In a servo motor's holding brake, this piece turns with the shaft until springs clamp it between an armature and a fixed plate.

Datum: the plate's rear face, z to the rear. The plate is 2.8 thick with a 41 bore. The armature is flat, 65 across with a 19 bore; its face is at z = 3.0 when clamped and 3.2 when released. Three spacers, 6.5 across, stand on a 58.5 circle. The shaft carries a square hub, 25 across flats with 3 mm corner radii, from z = -3.8 to 2.2, with 0.5 chamfers at both ends. The piece must slide on it, and has to find it when the assembled brake is pushed on from the rear.

Clamping force is 204 N. Hold at least 2.5 N·m with both faces dry, up to 120 °C; run free at 4500 rpm when released. 20,000 a year.

Torque grows with radius, so the lining is a narrow ring as far out as the spacers allow: 51 outside, 0.5 clear of them, and 43 inside. With friction 0.3 it holds 2 × 0.3 × 204 × 0.0235 = 2.9 N·m, at 204 / 590 = 0.35 MPa.

The whole disc is phenolic lining material, hot-pressed in a shut mould. Both sides are then faced to 3.0, because this thickness sets the brake's gap. The web inside the lining is sunk 0.5 on each side, so only the ring rubs.

The hub ends at z = 2.2, so a plain web would hardly engage it. A boss, 39.6 across, therefore stands 2.2 forward into the plate's bore and raises the full engagement to about 3 mm. The square hole is 25.15, which lets the disc slide, and a 0.8 chamfer at the front guides it onto the hub.

The model, in OpenSCAD:

```openscad
// Friction disc.

$fn = 192;

DISC_D = 51;
DISC_T = 3;
LINING_BORE = 43;
DISC_BOSS = [39.6, 2.2];  // across, how far it stands into the plate's bore
DISC_LEAD_IN = 0.8;
DISC_WEB_SUNK = 0.5;
HUB_SQUARE = 25;
HUB_CORNER_R = 3;
HUB_PLAY = 0.15;  // 0.45 degrees of backlash each way on the hub

eps = 0.01;

boss = DISC_BOSS[0] / 2;
boss_h = DISC_BOSS[1];
lining = LINING_BORE / 2;
web = DISC_T - DISC_WEB_SUNK;

// Square prism standing on z = 0, its corners rounded by r1 at the foot and r2 at the top;
// size is the square's width where the corner radius is HUB_CORNER_R.
module hub_square(size, h, r1 = HUB_CORNER_R, r2 = HUB_CORNER_R) {
    c = size / 2 - HUB_CORNER_R;
    hull()
        for (x = [-c, c], y = [-c, c])
            translate([x, y, 0])
                cylinder(h = h, r1 = r1, r2 = r2);
}

difference() {
    rotate_extrude()
        polygon([
            [0, -boss_h], [boss, -boss_h], [boss, DISC_WEB_SUNK], [lining, DISC_WEB_SUNK],
            [lining, 0], [DISC_D / 2, 0], [DISC_D / 2, DISC_T],
            [lining, DISC_T], [lining, web], [0, web]
        ]);

    // square bore for the hub
    translate([0, 0, -DISC_T])
        hub_square(HUB_SQUARE + HUB_PLAY, 2 * DISC_T);

    // lead-in at the boss end
    translate([0, 0, -boss_h - eps])
        hub_square(HUB_SQUARE + HUB_PLAY, DISC_LEAD_IN + eps,
                   r1 = HUB_CORNER_R + DISC_LEAD_IN + eps);
}
```
